This chassis is the front half of an indoor mains strip, at most 43.65 mm high with its coating; 20,000 are needed a year. From the middle of its front, five double outlets sit at x 120, 48, -24, -96 and -168 mm, each with two faces 38.9 mm apart (33 mm round, flats 28), an M3 screw between them and two 12 mm wide legs ending 37.5 mm back, 16.8 above and below; a breaker neck (11 mm, flats 10) sits at x 167.5, a bushing for a 19.2 x 17 mm hole at 190, an M4 stud at 202, 12 up. Ears' legs stand 444 mm apart on M3 screws 11 and 26 back, 11 above and below; a 1.2 mm cover lies flush from 33 to 57 mm back, on M3 screws 40 back at x -73 and 107; plugs push with 150 N, the cord pulls with 156 N.

One blank of 1.2 mm galvanised DX51D gives the front, two flanges and two end walls. It is pierced, collared and stepped flat in a die, then folded on a brake and powder coated. Round-ended reliefs separate the bends at the corners.

The windows are 0.25 mm larger all round than the outlet faces, and their flats stop the outlets turning. Behind the outlets the flanges step in by 1.45 mm, which is the cover's thickness plus 0.25 mm of play for paint.

The web between two windows is only 7.0 mm wide beside its screw hole, too weak for a 150 N push. Three flaps on each flange therefore fold down onto the outlets' legs once these are in place. A short flap serves one outlet and two long ones serve two each.

The cover and ear screws need more thread than 1.2 mm of sheet offers. Drawn collars add 0.8 mm, which makes four turns of M3.

Apart from the corner reliefs, the front is pierced only for the outlets, their screws, the breaker, the bushing and the stud, which fill their holes. Even a 2.5 mm hole left empty 215.5 mm from its middle would let a thin bent wire reach live metal behind the outlets.

CAD program (FreeCAD, mm):

```python
"""Chassis."""

import FreeCAD as App
import Part
from FreeCAD import Vector
import math

LENGTH, HEIGHT, DEPTH = 444, 43.5, 57  # 43.64 high with its paint, for the 43.65 of 1U
SHEET, SHEET_R, CORNER_GAP = 1.2, 1, 0.4
CORNER = SHEET + SHEET_R
FLANGE_L = LENGTH - 2 * (SHEET + CORNER_GAP)
JOGGLE_Y = -29.8
JOGGLE_ANGLE = 25
LAP_PLAY, LAP_END = 0.25, -46  # the laps under the cover; two coats of paint take 0.14 of the play
LAP_Z = HEIGHT / 2 - SHEET - LAP_PLAY
END_ROOT_H = HEIGHT - 2 * (CORNER + SHEET)  # an end wall's bend between its reliefs
RELIEF_L = CORNER + SHEET / 2
COVER_SCREWS = [(-73, -40), (107, -40)]
SCREW_D = 3
SCREW_HOLE = 3.4
COLLAR_H = 0.8  # drawn, and tapped with a forming tap: four turns of thread
EAR_SCREWS = [(y, z) for y in (-11, -26) for z in (-11, 11)]  # flush, to pass the posts
OUTLET_X, OUTLET_PITCH, OUTLET_COUNT = 120, 72, 5
OUTLET_XS = [OUTLET_X - OUTLET_PITCH * i for i in range(OUTLET_COUNT)]
LEG_W, FLAP_Y, FLAP_Z, FLAP_GAP = 12, -37.5, 15.5, 2  # a leg's width; a flap's bearing face, its tip, and the slit at each end
FLAPS = [((OUTLET_XS[a] + OUTLET_XS[b]) / 2, LEG_W + (b - a) * OUTLET_PITCH) for a, b in ((0, 0), (1, 2), (3, 4))]  # x, length
FLAP_ROOT = FLAP_Y + SHEET_R + SHEET / 2
BREAKER_X, BUSHING_X = 167.5, 190
STUD_AT = (202, 12)
STUD_D = 4
FACE_PITCH = 38.9
FACE_D = 33
FACE_FLATS = 28
FACE_PLAY = 0.25
PUNCH_R = 0.4
NECK_D = 11
NECK_FLATS = 10
BUSHING_D = 19
BUSHING_FLATS = 16.8
PANEL_PLAY = 0.2
MID, LAP_MID = (HEIGHT - SHEET) / 2, LAP_Z - SHEET / 2
FLANGE = [(-SHEET / 2, MID), (JOGGLE_Y, MID), (JOGGLE_Y - (MID - LAP_MID) / math.tan(math.radians(JOGGLE_ANGLE)), LAP_MID), (LAP_END, LAP_MID)]
CHASSIS_LINE = [(y, -z) for y, z in FLANGE[::-1]] + FLANGE
FLAP_LINE = [(FLAP_ROOT, LAP_MID), (FLAP_Y - SHEET / 2, LAP_MID), (FLAP_Y - SHEET / 2, FLAP_Z)]
END_WALL = [((LENGTH - SHEET) / 2, -SHEET / 2), ((LENGTH - SHEET) / 2, -DEPTH)]
END_LINE = [(-x, y) for x, y in END_WALL[::-1]] + END_WALL

O, X, Y, Z = Vector(0, 0, 0), Vector(1, 0, 0), Vector(0, 1, 0), Vector(0, 0, 1)


def bent(points, t, r, axis, length):
    """Bent sheet of thickness t about a centre line, with inside radius r, centred along the axis of its bends."""
    runs = [(b - a).normalize() for a, b in zip(points, points[1:])]
    normals = [axis.cross(run) for run in runs]
    radius = r + t / 2

    # Start, middle and end of each bend, with the normals there
    bends = []
    for p, u, v, m, n in zip(points[1:-1], runs, runs[1:], normals, normals[1:]):
        half = u.getAngle(v) / 2
        setback = radius * math.tan(half)
        middle = p + (v - u).normalize() * (radius / math.cos(half) - radius)
        bends.append([(p - u * setback, m), (middle, (m + n).normalize()), (p + v * setback, n)])

    def beside(point, normal, side):
        return point + normal * (side * t / 2)

    outline = []
    for side in (1, -1):
        at = beside(points[0], normals[0], side)
        for bend in bends:
            start, middle, end = [beside(p, n, side) for p, n in bend]
            outline += [Part.LineSegment(at, start), Part.Arc(start, middle, end)]
            at = end
        outline.append(Part.LineSegment(at, beside(points[-1], normals[-1], side)))
    for point, normal in ((points[0], normals[0]), (points[-1], normals[-1])):
        outline.append(Part.LineSegment(beside(point, normal, 1), beside(point, normal, -1)))

    edges = Part.sortEdges([curve.toShape() for curve in outline])[0]
    section = Part.Face(Part.Wire(edges))
    return section.translated(axis * (-length / 2)).extrude(axis * length)


def along(shape, axis):
    """The straight edges of a shape that run along an axis."""
    return [
        e for e in shape.Edges
        if isinstance(e.Curve, Part.Line) and abs(e.Curve.Direction.dot(axis)) > 0.999
    ]


def punch(x, h, r):
    """A punch with flats from -x to x at heights h and -h, and round ends that reach out to r."""
    a, b, c, d = Vector(-x, 0, h), Vector(x, 0, h), Vector(x, 0, -h), Vector(-x, 0, -h)
    outline = [
        Part.LineSegment(a, b),
        Part.Arc(b, Vector(r, 0, 0), c),
        Part.LineSegment(c, d),
        Part.Arc(d, Vector(-r, 0, 0), a),
    ]
    return Part.Face(Part.Wire([curve.toShape() for curve in outline])).extrude(Y * -SHEET)


def flatted(d, flats):
    """A punch for a round hole with two flats, above and below."""
    r, h = d / 2, flats / 2
    x = math.sqrt(r**2 - h**2)
    tool = punch(x, h, r)
    return tool.makeFillet(1, along(tool, Y))


# Outlet face with its joggled flanges, relieved at the corners
chassis = bent([Vector(0, y, z) for y, z in CHASSIS_LINE], SHEET, SHEET_R, X, FLANGE_L)
chassis = chassis.makeFillet(SHEET, [e for e in along(chassis, Z) if e.CenterOfMass.y < JOGGLE_Y])
root_h = END_ROOT_H + SHEET
relief = punch(CORNER, SHEET / 2, RELIEF_L)
for x in (-LENGTH / 2, LENGTH / 2):
    chassis = chassis.cut(Part.makeBox(2 * CORNER, SHEET, root_h, Vector(x - CORNER, -SHEET, -root_h / 2)))
    for z in (-root_h / 2, root_h / 2):
        chassis = chassis.cut(relief.translated(Vector(x, 0, z)))

# End walls
chassis = chassis.fuse(bent([Vector(x, y, 0) for x, y in END_LINE], SHEET, SHEET_R, Z, END_ROOT_H))
wall = Part.makeBox(SHEET, DEPTH - CORNER, HEIGHT, Vector(LENGTH / 2 - SHEET, -DEPTH, -HEIGHT / 2))
wall = wall.makeFillet(CORNER, [e for e in along(wall, X) if e.CenterOfMass.y < -DEPTH / 2])
chassis = chassis.fuse(wall).fuse(wall.mirror(O, X)).removeSplitter()

# Windows; their flats keep outlets, breaker and bushing from turning
outlet_face = flatted(FACE_D + 2 * FACE_PLAY, FACE_FLATS + 2 * FACE_PLAY).rotated(O, Y, 90)
for x in OUTLET_XS:
    chassis = chassis.cut(Part.makeCylinder(SCREW_HOLE / 2, SHEET, Vector(x, 0, 0), -Y))
    for s in (-1, 1):
        chassis = chassis.cut(outlet_face.translated(Vector(x + s * FACE_PITCH / 2, 0, 0)))
neck = flatted(NECK_D + 2 * PANEL_PLAY, NECK_FLATS + 2 * PANEL_PLAY)
bushing = flatted(BUSHING_D + PANEL_PLAY, BUSHING_FLATS + PANEL_PLAY)
chassis = chassis.cut(neck.translated(Vector(BREAKER_X, 0, 0))).cut(bushing.translated(Vector(BUSHING_X, 0, 0)))
chassis = chassis.cut(Part.makeCylinder(STUD_D / 2, SHEET, Vector(STUD_AT[0], 0, STUD_AT[1]), -Y))

tapped = [(Vector(x, y, s * (LAP_Z - SHEET)), Z * -s) for x, y in COVER_SCREWS for s in (-1, 1)]
tapped += [(Vector(s * (LENGTH / 2 - SHEET), y, z), X * -s) for y, z in EAR_SCREWS for s in (-1, 1)]
for at, inward in tapped:
    collar = Part.makeCylinder((SCREW_D + SHEET) / 2, COLLAR_H, at, inward)
    bore = Part.makeCylinder(SCREW_D / 2, 2 * SHEET, at - inward * SHEET, inward)
    chassis = chassis.fuse(collar).cut(bore)

# Flaps
slot_w = FLAP_ROOT - LAP_END + SHEET
for x, length in FLAPS:
    slot_l = length + 2 * FLAP_GAP
    slot = Part.makeBox(slot_l, slot_w, 2 * LAP_Z, Vector(x - slot_l / 2, FLAP_ROOT - slot_w, -LAP_Z))
    slot = slot.makeFillet(PUNCH_R, along(slot, Z))
    flap = bent([Vector(x, y, z) for y, z in FLAP_LINE], SHEET, SHEET_R, X, length)
    chassis = chassis.cut(slot).fuse(flap).fuse(flap.mirror(O, Z))

result = chassis.removeSplitter()
Part.show(result)
```
